To rock a tray 3 to 5 degrees each way, up to 60 times a minute, a 1.5 N m motor must lift and lower a hook 188 mm behind the tilt axis, through an arm on a shoulder screw whose M6 thread goes 11 mm deep. From the motor's mounting face, its boss ends at 2.5 mm, screw heads up to 3.9 mm leave a 22.4 mm circle free, the 8 mm shaft has a flat 3 mm off its axis from 5 to 20 mm, the wall with a 24 mm hole spans 31.5 to 33 mm, and the arm's bush bears at 50.5 mm. Spills, which the cover's lip above sheds 2 to 3.5 mm clear of the wall, must not enter that hole, a hood outside stands 27 mm from the axis, and a microswitch roller at 3.2 to 6.2 mm, level with the shaft, tripped 9 mm from the axis, must mark the level tray; 500 a year.

A tilt of 3 to 5 degrees at 188 mm needs a throw of 10 to 16 mm. I choose 14 mm, which gives asin(14 / 188) = 4.3 degrees.

The part is turned from aluminium bar, then drilled and milled, and anodised because its outer end gets wet. The 20 mm hub clears the motor's screw heads by 1.2 mm and the wall's hole by 2 mm. Its 8 mm bore is 18 mm deep, and an M4 set screw bears on the shaft's flat.

Outside the wall the hub widens to a 40 mm disc. Standing 1.5 mm off the wall, it covers the 24 mm hole by 8 mm all round. It is 16 mm thick, which brings its face out to the arm and holds the whole M6 thread.

The disc alone doesn't keep the hole dry. Drops off the cover's lip land on its rim only 0.5 to 2 mm from the back edge, and can run down behind it. The wall must get a half-round strip of 1.5 mm sheet over the disc, 10 mm deep and 22 mm from the axis inside, welded on with a sealed seam. It clears the disc by 2 mm and the hood by 3.5 mm, and ends 7.5 mm short of the arm's bush.

A flat on the hub, 6.7 mm from the axis and in line with the pivot, faces the roller when the pivot is at mid-height. With the roller's radius of 2.4 mm, the switch is released for acos((6.7 + 2.4) / (9 + 2.4)) = 37 degrees of turn either side of that. At the ends of this span the tray still leans asin(14 sin(37) / 188) = 2.6 degrees, so the controller must take the middle of the span, counted on the motor's encoder, as level.

The part in CadQuery (millimetres):

```python
"""Crank. z runs outward from the hub's inner end, which stands 3 mm off the motor's mounting face."""

import cadquery as cq

EDGE = 0.5
SMALL_EDGE = 0.3
MOTOR_SHAFT = 8
HUB = 20
HUB_BORE_DEPTH = 18
CAM_FLAT = 6.7
CAM_LONG = 5
GRUB = (0, 0, 10)
THROW = 14
CRANK_DISC = 40
CRANK_LONG = 47.5
CRANK_THICK = 16
CRANK_THREAD = 6


def hub(length):
    """Goes on a motor's shaft, with a set screw on its flat, and a flat of its own that works the home switch."""
    grub = cq.Workplane("YZ", origin=GRUB).circle(2).extrude(HUB)
    flat = (
        cq.Workplane("XY")
        .box(HUB, HUB, CAM_LONG, centered=(True, True, False))
        .translate((-CAM_FLAT - HUB / 2, 0, 0))
    )
    return (
        cq.Workplane("XY")
        .circle(HUB / 2)
        .extrude(length)
        .faces("<Z")
        .workplane(origin=(0, 0, 0))
        .hole(MOTOR_SHAFT, HUB_BORE_DEPTH)
        .faces("<Z")
        .edges()
        .chamfer(SMALL_EDGE)
        .cut(grub)
        .cut(flat)
    )


crank = (
    cq.Workplane("XY", origin=(0, 0, CRANK_LONG))
    .circle(CRANK_DISC / 2)
    .extrude(-CRANK_THICK)
    .faces("|Z")
    .edges()
    .chamfer(EDGE)
    .faces(">Z")
    .workplane(origin=(-THROW, 0, CRANK_LONG))
    .hole(CRANK_THREAD)
    .union(hub(CRANK_LONG - CRANK_THICK))
)

result = crank
```
